Please design the body of the brush roller in a robot vacuum. It carries two rows of bought nylon tufts, 2.4 mm thick and stapled in, and two soft blades between the rows. All of them reach a radius of 19.5 mm. It should sweep dirt toward its middle, where a 70 mm wide throat takes it up.

Measure from the roller's middle along its axis. The room between the bearing plug's flange and the drive's bearing is 145 mm. At +72.3 mm a 4.2 mm square shaft enters by 3.7 mm and drives it. At −72.3 mm a bearing plug with an 18.5 mm spigot, 3 mm long, is glued in. Two wires of the guard cross beneath at ±29.4 mm, inside the bristles' reach.

It turns at 1,200 rpm, anticlockwise seen from the driven end, with 0.05 N m, and 0.15 N m when it jams. Hair and damp dust surround it. 200,000 a year.

A hollow ABS moulding does this: 24 mm across and 144.6 mm long. ABS holds staples, and the blades can be moulded straight onto it.

The bore is 18.6 mm at the plug's end and tapers by 0.55° so that its long core draws. This leaves a wall of 2.7 mm there and more toward the drive. The driven end has a 3 mm wall and a boss, which hold a 4.4 mm square socket 6 mm deep, longer than the shaft.

Each tuft row has 31 holes at 4 mm pitch along a V. Its middle touches the floor last, so the row gathers dirt inward to the throat. Holes are left out around ±29.4 mm, where the wires pass. All the holes run through the wall into the bore, so a staple finds no floor to bite. The tufts must therefore be set with flat staples about 2.8 mm wide, which cut into the sides of the 2.3 mm holes. Their hold is still to be tried at the plug's end, where the wall is thinnest.

Between the rows run two V-shaped slots, 3 mm wide and 1.2 mm deep, for the blades' feet. Two shallow ring grooves under the wires join them, so the blades are moulded as one piece and tied round the core. Below the slots at least 1.5 mm of wall remains.

The part in CadQuery (millimetres):

```python
"""Roller core."""

import cadquery as cq

DRAFT = 1
SIDES = (1, -1)  # left, right
ROLLER_X = 72.3
CORE_R = 12
VEE = 5.5
TUFT_D = 2.4
TUFT_PITCH = 4
BLADE_ROOT = 1.2
ROLLER_LEAN = 30
SQUARE = 4.2
WIRE_X = 29.4


def vee(width, length=ROLLER_X - 1.3):
    """A strip along the roller whose middle lies toward -y, and trails as the roller turns."""
    return [(x, y + side * width / 2) for side in SIDES for x, y in ((-side * length, VEE), (0, -VEE), (side * length, VEE))]


def roller_bore():
    bore = cq.Workplane("YZ", origin=(-ROLLER_X + 3, 0, 0)).circle(9.3).extrude(2 * (ROLLER_X - 3), taper=0.55)
    mouth = cq.Workplane("YZ", origin=(-ROLLER_X, 0, 0)).circle(9.3).extrude(3)
    boss = cq.Workplane(cq.Plane((ROLLER_X - 2, 0, 0), (0, 1, 0), (-1, 0, 0))).circle(4.5).extrude(4, taper=DRAFT)
    return bore.union(mouth).cut(boss)


def roller_socket():
    return (
        cq.Workplane("YZ", origin=(ROLLER_X - 6, 0, 0))
        .transformed(rotate=(0, 0, ROLLER_LEAN))
        .rect(SQUARE + 0.2, SQUARE + 0.2)
        .extrude(6)
        .edges("|X")
        .fillet(0.4)
    )


def blade_slot(reach):
    inside = cq.Workplane("YZ").circle(CORE_R - BLADE_ROOT).extrude(ROLLER_X, both=True)
    return cq.Workplane("XY").polyline(vee(3, ROLLER_X - 0.9)).close().extrude(-reach).cut(inside)


def blade_ring(x):
    """A ring that ties the blades round the core under the guard's wires."""
    return cq.Workplane("YZ", origin=(x - 2, 0, 0)).circle(CORE_R + 2).circle(CORE_R - BLADE_ROOT + 0.3).extrude(4)


def tuft_places():
    """Along a V on the core's underside, with gaps for the guard's wires."""
    length = ROLLER_X - 1.3
    along = [k * TUFT_PITCH for k in range(-17, 18) if abs(abs(k * TUFT_PITCH) - WIRE_X) > 4]
    return [(x, VEE * (2 * abs(x) / length - 1)) for x in along]


def tuft_roots():
    """Tapered holes that end inside the bore, clear of the socket's boss."""
    return (
        cq.Workplane("XY", origin=(0, 0, -CORE_R - 2))
        .pushPoints(tuft_places())
        .circle(TUFT_D / 2)
        .extrude(10, taper=DRAFT)
    )


core = cq.Workplane("YZ").circle(CORE_R).extrude(ROLLER_X, both=True)

slot = blade_slot(CORE_R + 1)
for angle in (90, 270):
    core = core.cut(slot.rotate((0, 0, 0), (1, 0, 0), angle))
for x in (WIRE_X, -WIRE_X):
    core = core.cut(blade_ring(x))

core = core.cut(roller_bore()).cut(roller_socket())

holes = tuft_roots()
for angle in (0, 180):
    core = core.cut(holes.rotate((0, 0, 0), (1, 0, 0), angle))

result = core
```
